- Carries a belt's idler wheel and sets the belt's tension. The same part serves both links of a robot arm.
- Datum: the wheel's axis, and the face of a pad in the link, against which the lever lies from below.
- The pad has M3 threads at (8, -45) and (8, -23) mm from the axis.
- The wheel's bearing starts 1 mm above the pad's face; its inner ring is 10.2 mm outside. The wheel reaches 0.5 mm lower than the bearing. Its 6 mm pin has a 5.04 mm shank.
- The belt presses the wheel along x. The wheel must adjust by 5 mm either way.
- The links' side walls stand close: in one link the wheel meets the wall after 1.7 mm of slackening, in the other the belt's back meets it after 3.4 mm of tightening.
- Load: at peak torque the taut run has 171 N and bends 23 degrees round the wheel: 2 x 171 x sin 11.5° = 68 N, 7 mm above the pad's face.
- In one link a cover lies 5.5 mm below the pad's face.
- Cleanroom air; 600 a year.

Tension is set once and must then stay, so the lever turns on one screw and is locked by another in a curved slot. The slot has a radius of 22 mm about the pivot and allows 7 degrees each way. At the wheel, 45 mm along the lever, that gives about 5.5 mm.

The links' walls do not let all of it be used: slackening ends at 1.7 mm in one link and tightening at 3.4 mm in the other, so the 5 mm is missed there. The belts can still be set. The first, 650 mm long, may be some 0.5 mm short, which takes 0.5 / (2 x sin 11.5°) = 1.3 mm at the wheel. The second, 525 mm long and bent 13 degrees, may be some 0.4 mm long, which takes 0.4 / (2 x sin 6.5°) = 1.8 mm. For the full 5 mm the links must change, not the lever: beside wheel, lever and belt their walls must bulge outward, by up to 5 - 1.7 = 3.3 mm in the first and 5 - 3.4 = 1.6 mm in the second, and the covers with them.

The lock has to resist 68 x 45 / 22 = 139 N. Beside the slot only two strips of about 2 x 3 mm remain. The bending there, 68 x 23 N mm over strips 10.8 mm apart, puts 145 N in each, or 24 N/mm². That is light work for 303 stainless, which also needs no coating.

The lever is 3 mm thick. With M3 button heads of 1.65 mm below it, 0.85 mm remains to the nearer cover.

A boss 9 mm wide and 1 mm high touches only the bearing's inner ring and keeps the wheel 0.5 mm off the lever. It also lengthens the pin's press fit to 4 mm. The lever is milled from flat bar, and the 5 mm hole is reamed.

The model, in build123d:

```python
"""Idler lever."""

import math
from build123d import *

UP = (0, 0, 1)
RIGHT = (1, 0, 0)
CLEAR = {3: 3.4, 4: 4.5, 5: 5.5, 6: 6.6}
IDLER_BEARING, LEVER_T, LEVER_BOSS = (6, 19, 6), 3, 1  # 626
LEVER_PIVOT, LEVER_CLAMP = (8, -45), (8, -23)  # from the idler, which sets the upper arm's belt to 90 N a run and the forearm's to 40
LOW = (Align.CENTER, Align.CENTER, Align.MIN)
CUT = Mode.SUBTRACT


def facing(point, way):
    """A place whose z axis looks along way."""
    return Location(Plane(origin=point, x_dir=RIGHT if abs(way[2]) == 1 else Vector(UP).cross(Vector(way)), z_dir=way))


def on_z(points, z, way=UP, about=(0, 0)):
    return [facing((x + about[0], y + about[1], z), way) for x, y in points]


def disc(d, z0, z1, at=((0, 0),), mode=Mode.ADD):
    with Locations(*on_z(at, z0)):
        Cylinder(d / 2, z1 - z0, align=LOW, mode=mode)


def bore(d, z0, z1, at=((0, 0),)):
    disc(d, z0, z1, at, CUT)


swing = math.dist(LEVER_PIVOT, LEVER_CLAMP)
x, y = LEVER_PIVOT
with BuildPart() as lever:
    with BuildSketch() as plan:
        Polygon((x - 4.5, y - 4.5), (x + 4.5, y - 4.5), (x + 6.5, y + swing + 2), (5, 5.5), (-7, 5.5), (x - 6.5, y + swing), align=None)
        fillet(plan.vertices(), 4)
        with BuildLine(mode=Mode.PRIVATE):
            arc = CenterArc(LEVER_PIVOT, swing, 83, 14)
        SlotArc(arc, CLEAR[3], mode=CUT)
    extrude(amount=-LEVER_T)
    disc(IDLER_BEARING[0] + 3, 0, LEVER_BOSS)
    bore(IDLER_BEARING[0] - 1, -LEVER_T, LEVER_BOSS)
    bore(CLEAR[3], -LEVER_T, 0, [LEVER_PIVOT])

result = lever.part
```
